Prints stick to this removable sheet on the bed of a 3D printer, and the user lifts it off and bends it to free them. It lies on a flexible magnet 257 mm square, on a bed that reaches 100 °C, and the nozzle covers 256 x 256 mm. From the bed's middle, guides stand at 129.2 mm to the left, right and rear; each is 15 mm long and lies between 105 and 120 mm along its edge, near the rear corners. The bed's tray ends at 131 mm, and at the front there is free room as far as 145 mm. Parts weigh up to 2 kg, and users bend the sheet to a radius of about 100 mm. 300,000 a year.

The sheet must hold to a magnet and spring flat after every bend. At 0.5 mm thick and a 100 mm radius, its surface sees 210,000 x 0.25 / 100 = 525 MPa. Mild steel would stay bent; hardened spring steel returns.

It is blanked 258 mm square, 1 mm more than the nozzle covers at each side. That leaves 0.2 mm to each side guide. From 20 to 100 °C the steel grows by about 0.25 mm, which the 0.4 mm in all takes up. The 7 mm corner radius begins past the guides' ends, so they bear on straight edges.

At the front a tab stands out 7 mm and is about 200 mm wide at its edge. It passes the tray by 5 mm, so fingers can get under it and peel the sheet off the magnet. Both faces are coated with PEI, to which hot plastic sticks, so either side can be used.

CAD program (CadQuery, mm):

```python
"""Build sheet. The fingers lift it off the magnet by the tab at its front."""

import cadquery as cq

SHEET = 258
SHEET_T = 0.5
SHEET_TAB = (110, 7)


def mirrored(right):
    """A whole outline from its right half."""
    return right + [(-u, v) for u, v in reversed(right)]


half, (tab, out) = SHEET / 2, SHEET_TAB
right = [(tab - out, -half - out), (tab, -half), (half, -half), (half, half)]
sheet = (
    cq.Workplane("XY")
    .polyline(mirrored(right))
    .close()
    .extrude(SHEET_T)
    .edges("|Z")
    .fillet(7)
)

result = sheet
```
